This is the rear grip of a hand drill, which the user pushes with the palm. Distances are from the drill frame's rear face, where the grip starts.

- A steel stud joins it to the frame and must never turn or pull out. Inside the grip the stud's head is knurled, 13 mm across and 18 mm long, with a groove 11.8 mm in diameter from 8 to 10.5 mm. Its front face must stay bare to seat on the frame.
- A separate cap, 26 mm across, closes the far end. Its spigot reaches 25 mm in, 23.3 mm across at the mouth and 22.5 mm at the tip. Two opposite sprung lugs, 5.5 mm across, sit 7.5 mm in from the mouth.
- Loads: 150 N along the grip through the cap, or 150 N across it 55 mm from the frame.
- At most 105 mm long without the cap and 33 mm thick.
- Dusty hands. 30,000 a year.

A stud that may never work loose is best moulded in, so the grip is polypropylene injected round the stud's head. The plastic fills the knurl, so that the stud cannot turn, and the groove, so that it cannot pull out. The mould shuts off on the stud's bare front face.

The grip is 95 mm long and swells from an 18.4 mm neck to 29 mm where the palm sits. Solid, it would sink and cool slowly, so a tapered core hollows it from 20 mm back to the open end. That leaves 2 mm of plastic behind the stud's head and 2.7 mm round it at the neck.

The weakest place is the neck, 12.5 mm from the frame, where the plastic is only a ring round the stud's head. A 150 N side load gives 150 × 42.5 = 6,375 N·mm there. Even if the steel took none of it, that is about 14 MPa, against roughly 30 MPa at yield.

The mouth is 23.6 mm wide for the cap's spigot, and two 5.9 mm holes catch its lugs. Six flutes, 0.5 mm deep, help a dusty hand.

The part in FreeCAD (millimetres):

```python
"""Main handle."""

import math

import FreeCAD as App
import Part
from FreeCAD import Vector

END_PLAY = 0.2
HANDLE_LENGTH = 95
HANDLE_SIDE = [(8, 0), (11, 3.5), (9.7, 8), (9.2, 12.5), (10.3, 23), (13.3, 45), (14.5, 68), (13.8, 87), (13, HANDLE_LENGTH)]
CAP_SPIGOT = 25
HANDLE_BORE, BORE_FLOOR_R = [(7, 20), (10, 50), (11.4, HANDLE_LENGTH - CAP_SPIGOT), (11.8, HANDLE_LENGTH)], 1.5
HANDLE_FLUTES = (6, 28, 77)
FLUTE_R = 4
FLUTE_DEPTH = 0.5
STUD_HEAD_D, STUD_HEAD_H = 13, 18  # knurled head; its shoulder lies flush with the handle, shuts off the mould and seats on the frame
STUD_GROOVE_D, STUD_GROOVE_AT, STUD_GROOVE_W = 11.8, 8, 2.5  # keys the head into the plastic
LUG_D = 5.5
LUG_AT = 7.5


def point_at_height(curve, z):
    """The point at height z of a curve that climbs steadily."""
    low, high = curve.FirstParameter, curve.LastParameter
    for _ in range(40):
        middle = (low + high) / 2
        if curve.value(middle).z < z:
            low = middle
        else:
            high = middle
    return curve.value((low + high) / 2)


def flute(side, start, end):
    """A shallow groove with round ends, which follows the side of a grip."""
    curve = Part.BSplineCurve()
    curve.interpolate([Vector(r + FLUTE_R - FLUTE_DEPTH, 0, z) for r, z in side])
    a, b, c = (point_at_height(curve, z) for z in (start, (start + end) / 2, end))
    path = Part.Arc(a, b, c).toShape()
    circle = path.Curve
    up_a = path.tangentAt(path.FirstParameter)
    up_c = path.tangentAt(path.LastParameter)
    section = Part.Face(Part.Wire(Part.makeCircle(FLUTE_R, a, up_a)))
    groove = section.revolve(circle.Center, circle.Axis, math.degrees(path.LastParameter - path.FirstParameter))
    groove = groove.fuse(Part.makeSphere(FLUTE_R, a, up_a, -90, 0, 360))
    return groove.fuse(Part.makeSphere(FLUTE_R, c, up_c, 0, 90, 360))


def make_stud_head():
    at = Vector(0, 0, STUD_GROOVE_AT)
    groove = Part.makeCylinder(STUD_HEAD_D, STUD_GROOVE_W, at).cut(
        Part.makeCylinder(STUD_GROOVE_D / 2, STUD_GROOVE_W, at)
    )
    return Part.makeCylinder(STUD_HEAD_D / 2, STUD_HEAD_H).cut(groove)


def handle_hollow(bore):
    floor, mouth = bore[0][1], bore[-1][1]
    points = [Vector(r, 0, z) for r, z in [(0, floor), *bore, (0, mouth), (0, floor)]]
    hollow = Part.Face(Part.makePolygon(points)).revolve(Vector(0, 0, 0), Vector(0, 0, 1), 360)
    floor_edges = [
        e for e in hollow.Edges if e.BoundBox.ZMax < floor + 0.1 and isinstance(e.Curve, Part.Circle)
    ]
    return hollow.makeFillet(BORE_FLOOR_R, floor_edges)


side_points = [Vector(r, 0, z) for r, z in HANDLE_SIDE]
side_curve = Part.BSplineCurve()
side_curve.interpolate(side_points)
rest = Part.makePolygon([side_points[-1], Vector(0, 0, HANDLE_LENGTH), Vector(0, 0, 0), side_points[0]])
profile = Part.Face(Part.Wire([side_curve.toShape(), *rest.Edges]))
handle = profile.revolve(Vector(0, 0, 0), Vector(0, 0, 1), 360).cut(handle_hollow(HANDLE_BORE))

groove = flute(HANDLE_SIDE, *HANDLE_FLUTES[1:])
for i in range(HANDLE_FLUTES[0]):
    handle = handle.cut(groove.rotated(Vector(0, 0, 0), Vector(0, 0, 1), (i + 0.5) * 360 / HANDLE_FLUTES[0]))

lug_hole = Part.makeCylinder(
    LUG_D / 2 + END_PLAY,
    2 * HANDLE_LENGTH,
    Vector(0, -HANDLE_LENGTH, HANDLE_LENGTH - LUG_AT),
    Vector(0, 1, 0),
)
handle = handle.cut(lug_hole).cut(make_stud_head())

result = handle
Part.show(result)
```
